A serving robot's left drive wheel sits on a swinging rocker. One bracket must hold the two rubber buffers that end its travel, and the top of its shock absorber. Datum: the base plate's top under the rocker's centreline; x toward the robot's middle, y rearward, z up.

- Base plate: 6.6 mm holes at (0, 0) for the lower buffer's screw and at (12, ±13) for the bracket's.
- Rocker: 56 mm wide, ending at y 14; its web lies between z 56 and 60. It may move 16 mm down and 18 mm up here.
- Buffers: 20 mm across, 35 mm long, M6 in one end, on the datum's axis; up to 220 N each.
- Shock clevis: seats upward against a face at z 151, two M4 at x 0, y −130 and −102; 45 N.
- Free room: x −36 to 36, and below z 159.
- 1,500 a year.

Two buffers facing each other across a moving bar call for a C. I bend it from 4 mm steel, 118 mm high and 46 mm wide, with its back on the inboard side, 2 mm clear of the rocker. The rocker's end enters from the front.

With 35 mm buffers, the lower one ends at z 39 and the upper one at z 79. That leaves 17 and 19 mm to the web, which gives the travel asked for as the rocker tilts.

At 220 N the back bends by 220 × 32 = 7 N·m. Its section of 46 × 4 mm has 123 mm³, so the stress is 57 MPa.

The same back runs forward and up as an arm, with a flange at z 151 to 155 for the shock's clevis. The screw heads above it still clear the limit at 159. The foot has two seats for M6 clinch nuts, so its screws come from below. Zinc plating keeps rust off.

CAD program (CadQuery, mm):

```python
"""Left stop bracket."""

import math
import cadquery as cq

CLEAR = {3: 3.4, 4: 4.5, 5: 5.5, 6: 6.6, 8: 9}  # clearance holes, ISO 273 medium
SEAT = {3: 4.2, 4: 5.4, 6: 8.7, 10: 14}  # holes for self-clinching nuts
THICK = 4
PLATE_TOP = 37
WHEEL_D = 172
AXLE_FLATS = 14
ROCKER_Z = (WHEEL_D + AXLE_FLATS) / 2  # the rocker's underside, above the floor
ROCKER_W = 56
BUFFER_Y = 90
STOP_H = 118
STOP_L = 46
STOP_HOLES = [(-12, -13), (-12, 13)]
SHOCK_L = 100
SHOCK_Y = 55
SHOCK_ARM_TOP = 192
CLEVIS_EYE = 16
CLEVIS_HOLES = 28


def folded(back, tip, length, height):
    """A sheet bent to a C that opens towards +X. Every bend has an inside radius of one thickness."""
    outside = (
        cq.Workplane("XY")
        .box(tip - back, length, height, centered=(False, True, False))
        .translate((back, 0, 0))
        .edges("|Y and <X")
        .fillet(2 * THICK)
    )
    inside = (
        cq.Workplane("XY")
        .box(tip - back, length, height - 2 * THICK, centered=(False, True, False))
        .translate((back + THICK, 0, THICK))
        .edges("|Y and <X")
        .fillet(THICK)
    )
    return outside.cut(inside)


SHOCK_LOW = cq.Vector(0, SHOCK_Y, ROCKER_Z + THICK + CLEVIS_EYE)
SHOCK_RISE = SHOCK_ARM_TOP - THICK - CLEVIS_EYE - SHOCK_LOW.z
SHOCK_HIGH = SHOCK_LOW + cq.Vector(0, -math.sqrt(SHOCK_L**2 - SHOCK_RISE**2), SHOCK_RISE)


def make_right_stop_bracket():
    """A C with a buffer above and below the rocker's tail, and an arm that carries the shock's upper clevis."""
    back, tip, y = -ROCKER_W / 2 - 6, 15, STOP_L / 2
    eye, high = SHOCK_HIGH.y - BUFFER_Y, SHOCK_ARM_TOP - PLATE_TOP
    low, neck = STOP_H - 52, STOP_H - 16
    side_view = [
        (0, low),
        (0, neck),
        (-y - 12, neck),
        (eye + y, high - 22),
        (eye + y, high),
        (eye - y, high),
        (eye - y, high - 34),
        (-y - 16, low),
    ]
    side = (
        cq.Workplane("YZ", origin=(back, 0, 0))
        .polyline(side_view)
        .close()
        .extrude(tip - back)
        .edges("|X")
        .filter(lambda e: e.Center().y < -y and e.Center().z < high - 30)
        .fillet(10)
        .edges("|X")
        .edges(cq.selectors.NearestToPointSelector(((back + tip) / 2, eye + y, high - 22)))
        .fillet(8)
    )
    clevis_holes = (
        cq.Workplane("XY", origin=(0, eye, high))
        .rarray(1, CLEVIS_HOLES, 1, 2)
        .circle(CLEAR[4] / 2)
        .extrude(-THICK)
    )
    arm = folded(back, tip, 2 * (y - eye), high).intersect(side).cut(clevis_holes)

    buffer_holes = cq.Workplane("XY").circle(CLEAR[6] / 2).extrude(STOP_H)
    nut_holes = cq.Workplane("XY").pushPoints(STOP_HOLES).circle(SEAT[6] / 2).extrude(THICK)
    return (
        folded(back, tip, STOP_L, STOP_H)
        .edges("|Z and >X")
        .fillet(10)
        .cut(buffer_holes)
        .cut(nut_holes)
        .union(arm)
    )


result = make_right_stop_bracket().mirror("YZ")
```
